We need a lid for the top of a medical equipment tower, 250 a year. It is what people see and wipe, and weight up there counts against tipping, so keep it light.

Datum: middle of the tower's top, x to the right, y to the rear. The top is 586 x 530 mm with 40 mm corners. Eight screw heads stand on it, 10 mm across and 6 high, at (±284, ±199) and (±263, ±252). M5 screws come up from beneath at (±110, ±200).

A screen post stands over the lid at (-252, -172). Below it, screw heads and cables need a 55 mm circle. Its bolts pass in 16 mm steel sleeves, cut to your thickness, at (-222, -235), (-172, -235), (-172, -98) and (-271, -98); they take the post's whole load. Its bracket folds over the front edge, with M4 screws at x = -238 and -165, 10 mm up, and over the left edge without screws. Mains equipment lies below.

With the sleeves taking the post's load, the lid only has to cover, look clean and hold its own screws. Flame-retardant ABS plate suits that, above mains equipment. At one a cart I rout it from plate rather than pay for a mould: underside first, then the edge.

It is 20 mm thick, which gives the M5 threads 12 mm of depth from below and the M4 screws a proper edge to enter. It overhangs the tower by 6 mm all round, and the top edge has a 5 mm radius for wiping.

Five pockets, 165 x 175 mm and 15 deep, take out about 2.2 litres of plastic. They leave a 5 mm skin and 15 mm ribs. The front left field stays solid, because the post's bracket rests there.

The screw heads get recesses 12 mm across and 7 deep. The sleeves have 0.25 mm of play all round, and the hole under the post is 58 mm.

The model, in CadQuery:

```python
"""Cap."""

import cadquery as cq

PITCH = {3: 0.5, 4: 0.7, 5: 0.8, 6: 1.0, 8: 1.25, 12: 1.75}
CORE = {3: 2.5, 4: 3.3, 5: 4.2, 6: 5.0, 8: 6.8, 12: 10.2}
BLIND = {3: 8, 4: 10}  # usual depths


def four(x, y):
    return [(a * x, b * y) for a in (-1, 1) for b in (-1, 1)]


TOWER_X = 293
TOWER_Y = 265
TOWER_R = 40
POST_PORTS = [(284, 199), (263, 252)]  # the two screw heads at the rear right corner
POST_SCREWS = [(a * x, b * y) for a, b in four(1, 1) for x, y in POST_PORTS]
CAP_T = 20
CAP_OVER = 6
CAP_EDGE = 5
CAP_SCREWS = four(110, 200)
CAP_THREAD = 12
CAP_RELIEF = 7
CAP_POCKET, CAP_POCKET_DEPTH = (165, 175, 10), 15  # they keep the weight at the top low; the cap is solid under the screen post's bracket
CAP_POCKETS = [(x, y) for x in (-180, 0, 180) for y in (-95, 95)][1:]
POST_AT = (-252, -172)
PAD_BOLTS = [(-222, -235), (-172, -235), (-172, -98), (-271, -98)]
PAD_SCREWS = [(-238, 10), (-165, 10)]
SPACER_D = 16  # steel sleeves take the bracket's bolts through the cap
ARM_POST_D = 56


def discs(d, points, height):
    return cq.Workplane("XY").pushPoints(points).circle(d / 2).extrude(height)


def tapped(face, points, d, depth):
    """Blind threads that run down from the face, and the three pitches of core hole under them."""
    thread = face.pushPoints(points).circle(d / 2).extrude(-depth)
    core = face.pushPoints(points).circle(CORE[d] / 2).extrude(-(depth + 3 * PITCH[d]))
    return thread.union(core)


pocket_w, pocket_h, pocket_r = CAP_POCKET
pockets = (
    cq.Workplane("XY")
    .pushPoints(CAP_POCKETS)
    .rect(pocket_w, pocket_h)
    .extrude(CAP_POCKET_DEPTH)
    .edges("|Z")
    .fillet(pocket_r)
)

underside = cq.Workplane("XY").workplane(invert=True)
front = cq.Workplane("XZ", origin=(0, -TOWER_Y - CAP_OVER, 0))

result = (
    cq.Workplane("XY")
    .box(2 * (TOWER_X + CAP_OVER), 2 * (TOWER_Y + CAP_OVER), CAP_T, centered=(True, True, False))
    .edges("|Z")
    .fillet(TOWER_R + CAP_OVER)
    .faces(">Z")
    .edges()
    .fillet(CAP_EDGE)
    .cut(discs(12, POST_SCREWS, CAP_RELIEF))
    .cut(pockets)
    .cut(discs(SPACER_D + 0.5, PAD_BOLTS, CAP_T))
    .cut(discs(ARM_POST_D + 2, [POST_AT], CAP_T))
    .cut(tapped(underside, CAP_SCREWS, 5, CAP_THREAD))
    .cut(tapped(front, PAD_SCREWS, 4, BLIND[4]))
)
```
